The pin joins two cranks into one crankshaft and is the knee on which two links turn. Datum: the pin's middle, with distances along its axis, the same on both sides.

Each aluminium link is 4.8 mm thick, lies from 16 to 20.8 mm and has an 8.03 mm bore. Each crank is 7075-T6 aluminium, 4 mm thick, begins at 21.5 mm and has a 6 mm bore with a 0.3 mm lead-in on the face toward the pin's middle. The cranks' hubs run in plain bushes whose middles lie at 31.5 mm. The cranks must sit square on the pin and not work loose, but must come off for service. Nothing, fasteners included, may reach beyond 29.5 mm.

In a hard landing each link pushes across the pin with 350 N. The links swing through a large angle each time the legs move, outdoors and without regular greasing. The aircraft has two such pins, so we make 120 a year.

A landing bends the pin and tries to tilt the cranks on its ends. Taking the bushes as free supports, the bending at a link is 350 N x 13.1 mm = 4.6 N m. On an 8 mm pin with a threaded core that is about 100 MPa, which hardened steel carries easily.

The links rub on it, so it is 420 stainless, turned, hardened and ground: 7.98 mm in the links and 5.98 on the end spigots.

The joint to the crank is the harder part. Each crank seats on a shoulder at 21.5 mm, and an M4 screw in the pin's end pulls it tight. They meet on a ring from 6.6 to 7.58 mm, between the crank's lead-in and the pin's chamfer. With about 2.5 kN of preload, it stays closed up to 2,500 N x 1.67 mm = 4.2 N m. That landing asks at most 350 N x 10 mm = 3.5, and the ring's edge then bears on the crank with about 420 MPa, under the 500 or so at which 7075-T6 yields; a heavier aircraft or high friction at the skid can ask more, so the joint is to be tested.

The spigots are 3.7 mm long, 0.3 less than the crank's thickness, so the screw clamps the crank and not the pin's end. Medium-strength thread-locker keeps the screw from turning back and still lets it out for service.

The model, in CadQuery:

```python
"""Knee pin."""

import cadquery as cq

PITCH = {2: 0.4, 2.5: 0.45, 3: 0.5, 4: 0.7, 5: 0.8, 6: 1.0}
LEAD_IN = 0.3
CRANK_T = 4
CRANK_Y = 21.5
KNEE_D = 8
KNEE_SPIGOT_D = 6
KNEE_SPIGOT_L = CRANK_T - 0.3
KNEE_THREAD = 8.5


def tap(body, face, m, depth):
    """A blind thread with its tapping hole running on."""
    return body.faces(face).workplane().cboreHole(m - PITCH[m], m, depth, depth + 4 * PITCH[m])


def knee_profile():
    """The knee pin's outside as corners (r, z), from one end to the other."""
    r, spigot, end = KNEE_D / 2 - 0.01, KNEE_SPIGOT_D / 2 - 0.01, CRANK_Y + KNEE_SPIGOT_L
    half = [(r, CRANK_Y - 0.2), (r - 0.2, CRANK_Y), (spigot, CRANK_Y), (spigot, end - LEAD_IN), (spigot - LEAD_IN, end)]
    return [(x, -z) for x, z in reversed(half)] + half


end = CRANK_Y + KNEE_SPIGOT_L
pin = (
    cq.Workplane("XZ")
    .polyline([(0, -end), *knee_profile(), (0, end)])
    .close()
    .revolve(360, (0, 0, 0), (0, 1, 0))
)
for face in ("<Z", ">Z"):
    pin = tap(pin, face, 4, KNEE_THREAD)

result = pin
```
